- Two of these hang a lid on the forks of a vacuum chamber. Each also carries half of the lid's open stop.
- Datum: the hinge axis with the lid shut. It lies 12 mm behind the lid's flat rear face and 7.2 mm below the lid's lower edge.
- Fork: a 13 mm gap, with cheeks rounded to 9 mm about the axis. A floor 11 mm below the axis reaches 13 mm behind it.
- On the axis: an 8 mm pin in a bought plain bush, 8 × 10 × 8, and a 1 mm washer on each side.
- Motion: 36° of swing. Under vacuum the lid sinks another 1.2 mm.
- At 36° the gas springs have only 3 mm of stroke left, and they must not become the stop.
- Load on the stop: 9 N·m per hinge, when someone pushes the open lid back.
- Made at 200 a year; wiped with solvent.

The stop has to act before the gas springs run out, so the lug has a heel of its own. Its flat is cut at 36° to the lid and lands squarely on the fork's floor, 3 to 13 mm behind the axis.

- **Tongue:** 10.8 mm wide, which leaves 0.2 mm in the gap beside two washers. Its 9 mm radius clears the floor by 0.8 mm when the lid sinks.
- **Root:** the lug widens to 24 mm only from 12 mm above the axis, so it stays 1.8 mm off the cheeks under vacuum.
- **Strength:** the tongue is weakest at that root, about 15 mm deep. There 9,000 / (10.8 × 15² / 6) gives 22 MPa, which is little for 6061-T6.
- **Bush:** it is pressed into a 10 mm H7 bore with a lead-in at both ends.
- **Leaf:** 10 mm thick, with two M5 screws above the heel.

It is milled from plate, then black anodised.

The part in CadQuery (millimetres):

```python
"""Hinge lug. Its heel meets the fork before the gas springs run out."""

from math import acos, atan2, cos, hypot, radians, sin
import cadquery as cq

SIDES = (1, -1)  # right, left
CLEARANCE = {3: 3.4, 4: 4.5, 5: 5.5, 6: 6.6, 8: 9}
COUNTERBORE = {3: 6.5, 4: 8, 5: 10, 6: 11, 8: 15}
LEAD_IN = 0.5
LID_OPEN = 36
HINGE_OUT = 12
HINGE_W = 24
HINGE_R = 9
HINGE_PIN = 8
HINGE_LEAF = 10
HINGE_SINK = 2
TONGUE = 10.8
HEEL = 13
HEEL_Z = -11
HINGE_FILLET = 5.5
LUG_SCREW_Z = (28, 42)
LUG_ROOT = 12
LUG_WAIST = 17


def turned(y, z, degrees):
    """A point turned anticlockwise about the origin."""
    a = radians(degrees)
    return y * cos(a) - z * sin(a), y * sin(a) + z * cos(a)


def tangent(corner, r, turn):
    """Where a line from a corner touches a circle about the origin; turn 1 is the point further anticlockwise."""
    angle = atan2(corner[1], corner[0]) + turn * acos(r / hypot(*corner))
    return r * cos(angle), r * sin(angle)


wall, leaf, root, top = -HINGE_OUT, HINGE_LEAF - HINGE_OUT, LUG_ROOT, LUG_SCREW_Z[1] + 8
heel = [turned(y, HEEL_Z, LID_OPEN) for y in (3, HEEL)]
knee = (wall, HINGE_R + 1)

part = (
    cq.Workplane("YZ")
    .polyline([(leaf, top), (wall, top), knee, tangent(knee, HINGE_R, 1), tangent(heel[0], HINGE_R, -1), *heel,
               (leaf, LUG_WAIST)])
    .close()
    .extrude(HINGE_W / 2, both=True)
    .edges(cq.selectors.NearestToPointSelector((0, leaf, LUG_WAIST)))
    .fillet(HINGE_FILLET)
)
part = part.union(cq.Workplane("YZ").circle(HINGE_R).extrude(HINGE_W / 2, both=True))

cheek = cq.Workplane("XY").box(
    (HINGE_W - TONGUE) / 2, 2 * HINGE_R - wall, root + 2 * HINGE_R, centered=(True, False, False)
)
for s in SIDES:
    part = part.cut(cheek.translate((s * (HINGE_W + TONGUE) / 4, wall, -2 * HINGE_R)))

# for an ISO 3547 bush
part = (
    part.copyWorkplane(cq.Workplane("YZ", origin=(TONGUE / 2, 0, 0)))
    .hole(HINGE_PIN + 2, TONGUE)
    .edges(cq.selectors.RadiusNthSelector(0))
    .chamfer(LEAD_IN)
)

result = (
    part.copyWorkplane(cq.Workplane("ZX", origin=(0, leaf, 0)))
    .pushPoints([(z, 0) for z in LUG_SCREW_Z])
    .cboreHole(CLEARANCE[5], COUNTERBORE[5], HINGE_SINK)
)
```
